This plate ties the pedestal of a 197 kg welding robot to a concrete floor. A square steel column, 222 mm across with a 6.35 mm wall, is welded upright on its centre. Four M16 floor anchors with 30 mm washers stand at ±235 mm and ±195 mm from that centre. When the arm accelerates hard or runs into a stop, it tilts the column with up to about 3,000 N m in any direction. The plate must stay within 600 × 520 mm, and people walk past its edges. The shop is dry and indoors, and 300 are needed a year.

The plate has to spread a tilting moment to four anchors without flexing. Across the shorter spacing, 3,000 N m / 0.39 m puts 7.7 kN on a pair of anchors. They pull 84 mm outside the column's face. If only a strip as wide as the column resists, 15.88 mm plate sees about 69 MPa. The longer spacing is harder on the plate: 3,000 N m / 0.47 m puts only 6.4 kN on a pair, but 124 mm outside the face, and the same strip sees about 85 MPa. That is 36% of the yield stress of S235, so the plate holds.

I laser-cut the outline and the anchor holes in one go. At 540 × 460 mm, 35 mm of plate remains beyond each anchor's centre, enough for the washer. The 18 mm holes let an anchor stand 1 mm off its place. Corners are rounded to 12 mm and the outer edges get a milled 0.5 mm chamfer, for shins and for paint. Four 9 mm holes hold the plate on the mill; they end up hidden inside the column.

The part in CadQuery (millimetres):

```python
"""Floor plate."""

import cadquery as cq

CLEAR = {3: 3.4, 4: 4.5, 5: 5.5, 6: 6.6, 8: 9, 10: 11, 12: 13.5, 16: 18}  # ISO 273, medium, except M16, which has 17.5 there
PLATE_CHAMFER = 0.5


def grid(us, vs):
    return [(u, v) for u in us for v in vs]


def both(size, middle=0):
    return middle - size, middle + size


FLOOR_PLATE, FLOOR_T = (540, 460), 15.88
ANCHORS = grid(both(235), both(195))
PLATE_CLAMPS = grid(both(70), both(50))  # holes that hold the plate on the mill; they lie inside the column
FLOOR_CLAMP_D = 9


result = (
    cq.Workplane("XY")
    .box(*FLOOR_PLATE, FLOOR_T, centered=(True, True, False))
    .edges("|Z")
    .fillet(12)
    .faces("<Z or >Z")
    .edges()
    .chamfer(PLATE_CHAMFER)
    .faces(">Z")
    .workplane(origin=(0, 0, FLOOR_T))
    .pushPoints(ANCHORS)
    .hole(CLEAR[16])
    .pushPoints(PLATE_CLAMPS)
    .hole(FLOOR_CLAMP_D)
)
```
